- Job: lid of a square drone body. It ties four arm hinges together and leaves the electronics within reach through an opening at least 140 mm across.
- All positions run from the body's centre.
- Hinges: M3 at 120, 139.5 and 159 mm along each diagonal, 12.5 mm to either side. Each pushes inward with 330 N in flight and pulls outward with 500 N when its arm is leaned on.
- A 7 mm wide trigger comes up through the lid on each diagonal and stays between 146.5 and 158 mm as it swings.
- Four 1.5 mm walls, centred at 124.75 mm, each with three 20 mm tabs at 80 mm pitch. The lid is lowered over all twelve at once.
- Posts below: M3 at (±37.5, ±109.9), (±68.5, ±109.9), (±108, ±55). Cover: M3 at (±53, ±93.9).
- Deck posts: M2.5 at (±4, ±99) and (±99, ±4).
- Outdoor use; 200 a year.

Twelve tabs must find their slots together, so the slots' lower edges have a 0.5 mm chamfer. The slots themselves are 0.2 mm wider than the walls.

The sheet is 2 mm phenolic laminate, routed. Six screws share each hinge's pull: 500 / 6 = 83 N, or 14 MPa on the hole wall.

The hatch is an eight-sided opening 156 mm across. Its cut corners stay 89 mm from the centre on the diagonals, which leaves a broad band of sheet in front of the hinges, where the force comes in. The plate's own corners are cut at 165 mm, 6 mm beyond the outer hinge screws.

Each trigger gets a slot of 12.5 x 8 mm, with half a millimetre to spare at each side. Four further M3 clearance holes lie 116 mm out on the axes.

The model, in CadQuery:

```python
"""Top plate."""

import math
import cadquery as cq

CLEAR = {2.5: 2.7, 3: 3.2}
CORNER_S = 1.6
PLATE_T, THIN_T = 2, 1.5
BOX_HALF = 127.5
BOX_Z = 395
TOP_CORNER = 165
WALL_AT = 124.75
TAB_L = 20
TAB_PITCH = 80
TAB_PLAY = 0.2
TAB_LEAD_IN = 0.5
TAB_SLOT = (TAB_L + 2 * (THIN_T + 2 * TAB_PLAY), THIN_T + TAB_PLAY)
HATCH_HALF, HATCH_FLAT = 78, 48
SPARE_HOLE_AT = 116
STANDOFF_AT = (108, 55)
DECK_POST_AT = 99
POST_SCREWS = 8
PIVOT_R = 170.5
BLOCK_SCREW_Y, BLOCK_TOP_SCREWS = 12.5, (-11.5, -31, -50.5)
TRIGGER_SLOT = (12.5, 8)
TRIGGER_SLOT_AT = 152.3
SPLAY = 19.5
STRUT_X = 53
SKID_Y = 243
FOAM_D = 38
SKID_Z = FOAM_D / 2
LEG_Y = SKID_Y - (BOX_Z - SKID_Z) * math.tan(math.radians(SPLAY))  # where a strut's axis meets the box
FLANGE_SCREWS = [(-15.5, 0), (0, -16), (15.5, 0)]


def turned(point, angle):
    """A point of a sketch, turned about the origin."""
    c, s = math.cos(math.radians(angle)), math.sin(math.radians(angle))
    return (point[0] * c - point[1] * s, point[0] * s + point[1] * c)


def pairs(x, y):
    return [(i * x, j * y) for i in (-1, 1) for j in (-1, 1)]


QUARTERS = (0, 90, 180, 270)
CORNERS = (45, 135, 225, 315)
SIDES = (0, 180)

BLOCK_TOP_HOLES = [
    turned((PIVOT_R + x, s * BLOCK_SCREW_Y), a) for a in CORNERS for x in BLOCK_TOP_SCREWS for s in (-1, 1)
]
LEG_HOLES = [
    turned((leg_x + x, LEG_Y + y), a) for a in SIDES for leg_x in (-STRUT_X, STRUT_X) for x, y in FLANGE_SCREWS
]
END_HOLES = pairs(*STANDOFF_AT)
TOP_HOLES = BLOCK_TOP_HOLES + LEG_HOLES + END_HOLES
DECK_HOLES = [turned((x, DECK_POST_AT), a) for a in QUARTERS for x in (-POST_SCREWS / 2, POST_SCREWS / 2)]


def octagon(half, flat, radius):
    """An octagonal plate with rounded corners."""
    points = [turned((half, s * flat), a) for a in QUARTERS for s in (-1, 1)]
    return cq.Workplane("XY").polyline(points).close().extrude(PLATE_T).edges("|Z").fillet(radius)


def holes(d, points):
    return cq.Workplane("XY").pushPoints(points).circle(d / 2).extrude(PLATE_T)


tab_slots = (
    cq.Workplane("XY")
    .rarray(2 * WALL_AT, TAB_PITCH, 2, 3)
    .slot2D(*TAB_SLOT, 90)
    .rarray(TAB_PITCH, 2 * WALL_AT, 3, 2)
    .slot2D(*TAB_SLOT)
    .extrude(PLATE_T)
)
trigger_slots = (
    cq.Workplane("XY")
    .polarArray(TRIGGER_SLOT_AT, 45, 360, 4)
    .rect(*TRIGGER_SLOT)
    .extrude(PLATE_T)
    .edges("|Z")
    .fillet(CORNER_S)
)

plate = octagon(BOX_HALF, TOP_CORNER * math.sqrt(2) - BOX_HALF, 1.5).cut(tab_slots)
slot_edges = [edge for slot in plate.faces("<Z").val().innerWires() for edge in slot.Edges()]
plate = plate.newObject(slot_edges).chamfer(TAB_LEAD_IN)

result = (
    plate.cut(octagon(HATCH_HALF, HATCH_FLAT, 6))
    .cut(holes(CLEAR[3], TOP_HOLES))
    .cut(holes(CLEAR[2.5], DECK_HOLES))
    .cut(holes(CLEAR[3], [turned((SPARE_HOLE_AT, 0), a) for a in QUARTERS]))
    .cut(trigger_slots)
)
```
